Design the dart for a small toy gun, for children from three up.

- Datum: the middle of the trigger, a plate 2 mm thick across the barrel. Distances run toward the muzzle.
- The trigger's catching edge rests 1.3 below the barrel's axis. It can be pressed down by 1.3 and springs back.
- A spring-loaded cup must be held with its face at −8.4 when cocked. It then pushes with 4.3 N, falling to 0.9 N over 5.9 mm.
- Guide holes are 4.9 across, the muzzle 4.8. The muzzle ends at 78.
- The child loads it by pushing it in from the front.
- Energy at most 0.08 J. It must not fit a cylinder 31.7 across and 57.1 deep.
- It gets stepped on. 100,000 a year.

From a cup at −8.4 to a muzzle at 78 the dart is long anyway. With a nose outside the barrel it measures 101 mm, so it cannot fit the test cylinder.

The energy is the spring's: (4.3 + 0.9) / 2 x 5.9 mm = 0.015 J, far below the limit.

PP is light and bends underfoot rather than snapping. The shaft is 4.4 across and slides in the 4.8 muzzle.

A neck 2.6 across takes the trigger's edge. Its rear shoulder is flat and sits at −1, against the trigger, so it holds the cocked spring. The tail tapers to 1.6 across. With the dart on the barrel's axis, that passes over the edge at 1.3 below it, and the cone then presses the trigger down by 0.9 as the dart goes in. A tail of 2.2 would pass there too, but the shaft can lie 0.25 low in the 4.9 guides. The rim of such a tail is then 1.35 below the axis and butts against the trigger by 0.05, or a little more if the dart tilts. At 1.6 the rim is then only 1.05 below the axis. It clears the edge by 0.25, which leaves room for the tilt, and loading takes one hand.

The nose swells to 9 across, so it stays outside, and it is rounded off toward the tip. Solid, it would sink in the mould; four flutes leave a cross with arms about 3 thick.

The part in build123d (millimetres):

```python
"""Dart, lying along y with its nose toward +y. The brief's datum, the middle of the trigger, is at y = 27."""

import math
from build123d import *

TRIGGER_Y = 27
DART_D = 4.4
DART_NECK_D = 2.6
DART_TAIL = 18.6
DART_TIP = 120


def spot(axis, u, w, h):
    return Vector({"x": (h, u, w), "y": (u, h, w), "z": (u, w, h)}[axis])


def rectangle(u0, u1, w0, w1):
    return [(u0, w0), (u1, w0), (u1, w1), (u0, w1)]


def inset(outline, by):
    """The outline with each side moved in."""
    corners = [Vector(*p) for p in outline]
    turn = math.copysign(1, sum(a.cross(b).Z for a, b in zip(corners, corners[1:] + corners[:1])))
    normals = [Vector(0, 0, turn).cross(b - a).normalized() for a, b in zip(corners, corners[1:] + corners[:1])]
    moved = [p + (m + n) * (by / (1 + m.dot(n))) for p, m, n in zip(corners, normals[-1:] + normals, normals)]
    return [(p.X, p.Y) for p in moved]


def facets(axis, *levels):
    """A faceted block through (outline, height) levels."""
    return Solid.make_loft([Wire.make_polygon([spot(axis, u, w, h) for u, w in outline]) for outline, h in levels], ruled=True)


def prism(axis, outline, root, tip, draft=0.0):
    """An extrusion that has the outline at its tip and widens by the draft toward its root."""
    if draft:
        return facets(axis, (inset(outline, -abs(tip - root) * math.tan(math.radians(draft))), root), (outline, tip))
    return Solid.extrude(Face(Wire.make_polygon([spot(axis, u, w, root) for u, w in outline])), spot(axis, 0, 0, tip - root))


def turned(axis, at, profile, draft=0.0):
    """A body of revolution from (height, radius) points. With draft its shoulders are slightly conical, for a parting along the axis."""
    points = [(profile[0][0], 0)] * bool(profile[0][1]) + list(profile) + [(profile[-1][0], 0)] * bool(profile[-1][1])
    slope = math.copysign(math.tan(math.radians(draft)), profile[-1][0] - profile[0][0])
    points = [(h + slope * (max(r - a[1], 0) * (a[0] == h) - max(r - b[1], 0) * (b[0] == h)), r) for a, (h, r), b in zip(points[:1] + points, points, points[1:] + points[-1:])]
    section = Face(Wire.make_polygon([spot(axis, at[0], at[1] + r, h) for h, r in points]))
    return Solid.revolve(section, 360, Axis(spot(axis, *at, 0), spot(axis, 0, 0, 1)))


r, neck = DART_D / 2, DART_NECK_D / 2
nose = [(DART_TIP - back, radius) for back, radius in ((14, r), (12, 3.7), (9, 4.5), (6, 4.4), (3, 3.5), (0.8, 2), (0, 0.8))]
with BuildPart() as dart:
    add(turned("y", (0, 0), [(DART_TAIL, 0.8), (DART_TAIL + 2.6, r), (TRIGGER_Y - 1, r), (TRIGGER_Y - 1, neck), (TRIGGER_Y + 1.3, neck), (TRIGGER_Y + 2.2, r), *nose]))  # the tail's end clears the trigger's edge even when the shaft lies low in its guides
    add([prism("y", rectangle(a * 1.5, a * 8, b * 1.6, b * 8), DART_TIP - 13.6, DART_TIP - 2.6) for a in (1, -1) for b in (1, -1)], mode=Mode.SUBTRACT)  # flutes

result = dart.part
```
